- Output shaft of a robot joint: carries motor rotor, encoder and tool. A 17 mm cable bundle passes through. At most 60 g; 1,000 a year.
- Distances in mm behind the output face; angles from the first tool screw.
- Tool: eight M2 screws on a 25 circle, 3.5 deep; 2 mm dowels on it at 22.5° and 202.5°; 20 mm spigot, 2.5 long.
- Bearings: 30 × 37 × 4 at 5.5 to 9.5, locating; 25 × 32 × 4 at 28.9 to 32.9. Steel rings, up to 90 °C.
- Rotor: bore 32, at 16.7 to 28.0, with a 2.1 wide keyway at 0°, 1.3 deep.
- Power board: 26 mm hole at 36.7 to 38.3.
- Encoder hub: bore 22, stop at 41.6 with a 0.3 shim between, end at 47.3; set screws at 45.5, at 90° and 180°.
- Loads: 1.24 N m; 60 N sideways, 1 mm behind the face; 42 N along the axis; 3,190 rpm.

Mass settles the material. The shaft holds about 16.8 cm³, which is 47 g in 7075 aluminium and about 130 g in steel. It is turned, with both journals, the rotor seat and the 19 mm bore in one chucking, then nickel plated.

The diameters fall toward the rear, 31.96, 24.98 and 21.96 mm, so rotor, rear bearing and encoder hub slide on from that end. The front bearing comes over the 29.98 mm flange, and a groove behind the tool threads takes a spiral ring to hold it.

Aluminium outgrows steel by 30 × 11 × 10⁻⁶ × 70 = 0.023 mm when hot, so the journals are 0.02 mm under size and the rings are bonded, not pressed.

A 34 mm collar stops the rotor. A hole, 5 mm deep, takes a 2 mm drive pin; at peak torque the pin carries 78 N. Two flats, 0.4 mm deep, give the set screws a square seat and leave 1.1 mm of wall.

The model, in FreeCAD:

```python
"""Hollow shaft, from its rear end at z = 0 to the output face at z = 47.3.

LENGTH and the sizes ending in _Z count from the servo's rear, 54.1 behind the output face.
"""

from math import cos, radians, sin

import FreeCAD as App
import Part
from FreeCAD import Vector

LENGTH = 54.1
BORE_D = 19
LEAD_IN = 0.3
EDGE = 0.2
FLANGE_D = 30
FLANGE_CIRCLE = 25
FLANGE_COUNT = 8
FLANGE_DOWEL_D, FLANGE_DOWELS = 2, (22.5, 202.5)
FLANGE_DOWEL_DEPTH = 4
PILOT_D, PILOT_DEPTH = 20, 3
TICK_DEPTH = 0.2
PITCH = {2: 0.4, 2.5: 0.45, 3: 0.5}  # ISO metric coarse
FLANGE_THREAD = (2, 4)
DRILL_PAST, SINK = 2, 0.15  # pitches drilled past a thread, and its countersink a side
SET_ANGLES = (90, 180)
REAM_PAST = 0.7
GLUE_PLAY = 0.04
SHEET, SHEETS, STACK_Z = 0.35, 30, 26.1
STACK_H = SHEET * SHEETS  # the stator's steel sheets and their rear face; the rotor starts level with them
YOKE_BORE = 32
LIP_H = 0.8
PIN_L = 6
PIN_HOLE = 1.98
PIN_OUT = 1
PIN_DEPTH, PIN_Z = PIN_L - PIN_OUT, STACK_Z + STACK_H / 2
FRONT_BEARING, FRONT_BEARING_Z = (FLANGE_D, 37, 4), 44.6  # 6706: bore, outside, width
REAR_BEARING, REAR_BEARING_Z = (25, 32, 4), 21.2  # 6705
ABUTMENT = 2
JOURNAL_PLAY = 0.02  # the inner rings are bonded, not pressed: the aluminium shaft outgrows them when warm, and their C4 clearance takes that up
SNAP_GROOVE_D = 29
SNAP_GROOVE_W = 0.75
COLLAR_D, COLLAR_H, NECK_D, JOURNAL_OVER = 34, 1.5, 24.6, 0.5
POWER_Z = 15.8
CONTROL_T = 1.2
SPACER_H = 7
SENSOR_H, SENSOR_GAP, SHIM = 1, 0.4, (22, 30, 0.3)  # DIN 988; a shim of 0.1 to 0.5 is picked to set the gap
CODE_T = 1
ENCODER_BORE = 22
SLEEVE_H = 4.4
DISC_T = 1
FLAT_DEPTH = 0.4
FLAT_L = 3.4
CONTROL_Z = POWER_Z - SPACER_H - CONTROL_T
CODE_Z = CONTROL_Z + CONTROL_T + SENSOR_H + SENSOR_GAP
DISC_Z = CODE_Z + CODE_T
SHAFT_Z = DISC_Z - SLEEVE_H
SHAFT_L = LENGTH - SHAFT_Z
FRONT_JOURNAL_D, REAR_JOURNAL_D = FRONT_BEARING[0] - JOURNAL_PLAY, REAR_BEARING[0] - JOURNAL_PLAY
ROTOR_SEAT_D, HUB_SEAT_D = YOKE_BORE - GLUE_PLAY, ENCODER_BORE - GLUE_PLAY
FLAT_R = HUB_SEAT_D / 2 - FLAT_DEPTH
HUB_STOP = DISC_Z + DISC_T + SHIM[2] - SHAFT_Z
JOURNAL = REAR_BEARING_Z - JOURNAL_OVER - SHAFT_Z
REAR_STOP = REAR_BEARING_Z + REAR_BEARING[2] - SHAFT_Z
YOKE_START = STACK_Z - LEAD_IN - SHAFT_Z
YOKE_STOP = STACK_Z + STACK_H + LIP_H - SHAFT_Z
FRONT_STOP = FRONT_BEARING_Z - SHAFT_Z
GROOVE = FRONT_STOP + FRONT_BEARING[2]
SHAFT_REAR = [(HUB_SEAT_D, 0, LEAD_IN), (HUB_SEAT_D, HUB_STOP), (NECK_D, HUB_STOP, EDGE), (NECK_D, JOURNAL - JOURNAL_OVER),
              (REAR_JOURNAL_D, JOURNAL), (REAR_JOURNAL_D, REAR_STOP), (REAR_BEARING[0] + ABUTMENT, REAR_STOP), (REAR_BEARING[0] + ABUTMENT, YOKE_START),
              (ROTOR_SEAT_D, YOKE_START, LEAD_IN), (ROTOR_SEAT_D, YOKE_STOP), (COLLAR_D, YOKE_STOP, EDGE)]
SHAFT_FRONT = [(COLLAR_D, YOKE_STOP + COLLAR_H, EDGE), (FLANGE_D + ABUTMENT, YOKE_STOP + COLLAR_H), (FLANGE_D + ABUTMENT, FRONT_STOP),
               (FRONT_JOURNAL_D, FRONT_STOP), (FRONT_JOURNAL_D, SHAFT_L, LEAD_IN)]
SHAFT_BORE = [(PILOT_D, SHAFT_L, LEAD_IN), (PILOT_D, SHAFT_L - PILOT_DEPTH), (BORE_D, SHAFT_L - PILOT_DEPTH, EDGE), (BORE_D, 0, LEAD_IN)]


def polar(r, angle):
    return r * cos(radians(angle)), r * sin(radians(angle))


def evenly(count, first=0):
    return [first + k * 360 / count for k in range(count)]


def outline(points):
    """A polygon face."""
    return Part.Face(Part.makePolygon(points + points[:1]))


def half_section(corners):
    """The half section of a round piece, from (diameter, z) corners; a third size chamfers the corner."""
    ends = [Vector(0, c[0] / 2, c[1]) for c in corners]
    points = []
    for k, corner in enumerate(corners):
        if len(corner) == 3:
            for neighbour in (ends[k - 1], ends[(k + 1) % len(ends)]):
                points.append(ends[k] + (neighbour - ends[k]).normalize() * corner[2])
        else:
            points.append(ends[k])
    return outline(points)


def tick(x, z):
    """The section of an engraved index line."""
    return outline([Vector(x, 0, z - TICK_DEPTH), Vector(x, 2 * TICK_DEPTH, z + TICK_DEPTH), Vector(x, -2 * TICK_DEPTH, z + TICK_DEPTH)])


def drilled_depth(thread):
    size, depth = thread
    return depth + DRILL_PAST * PITCH[size]


def drill_size(thread):
    return thread[0] - PITCH[thread[0]]


def hole(d, depth, angle):
    """A hole down from the output face, on the flange circle."""
    return Part.makeCylinder(d / 2, depth, Vector(*polar(FLANGE_CIRCLE / 2, angle), SHAFT_L - depth))


def countersink(d, sink, angle):
    """A 90 degree countersink in the output face, on the flange circle."""
    return Part.makeCone(d / 2, d / 2 + sink, sink, Vector(*polar(FLANGE_CIRCLE / 2, angle), SHAFT_L - sink))


part = half_section(SHAFT_REAR + SHAFT_FRONT + SHAFT_BORE).revolve(Vector(0, 0, 0), Vector(0, 0, 1), 360)

# for the spiral ring
groove = Part.makeCylinder(COLLAR_D / 2, SNAP_GROOVE_W, Vector(0, 0, GROOVE))
groove = groove.cut(Part.makeCylinder(SNAP_GROOVE_D / 2, SNAP_GROOVE_W, Vector(0, 0, GROOVE)))
part = part.cut(groove)

for angle in evenly(FLANGE_COUNT):
    part = part.cut(countersink(FLANGE_THREAD[0], SINK, angle))
    part = part.cut(hole(FLANGE_THREAD[0], FLANGE_THREAD[1], angle))
    part = part.cut(hole(drill_size(FLANGE_THREAD), drilled_depth(FLANGE_THREAD), angle))
for angle in FLANGE_DOWELS:
    part = part.cut(countersink(FLANGE_DOWEL_D, LEAD_IN, angle))
    part = part.cut(hole(FLANGE_DOWEL_D, FLANGE_DOWEL_DEPTH + REAM_PAST, angle))

# for the rotor's drive pin
part = part.cut(Part.makeCylinder(PIN_HOLE / 2, PIN_DEPTH, Vector(ROTOR_SEAT_D / 2 - PIN_DEPTH, 0, PIN_Z - SHAFT_Z), Vector(1, 0, 0)))

# flats for the encoder hub's set screws
flat = Part.makeBox(2 * FLAT_DEPTH, ENCODER_BORE / 2, 2 * FLAT_L, Vector(FLAT_R, -ENCODER_BORE / 4, -FLAT_L))
for angle in SET_ANGLES:
    part = part.cut(flat.rotated(Vector(0, 0, 0), Vector(0, 0, 1), angle))

part = part.cut(tick(-FLANGE_D / 2, SHAFT_L).extrude(Vector((FLANGE_D - BORE_D) / 2, 0, 0)))

result = part
Part.show(result)
```
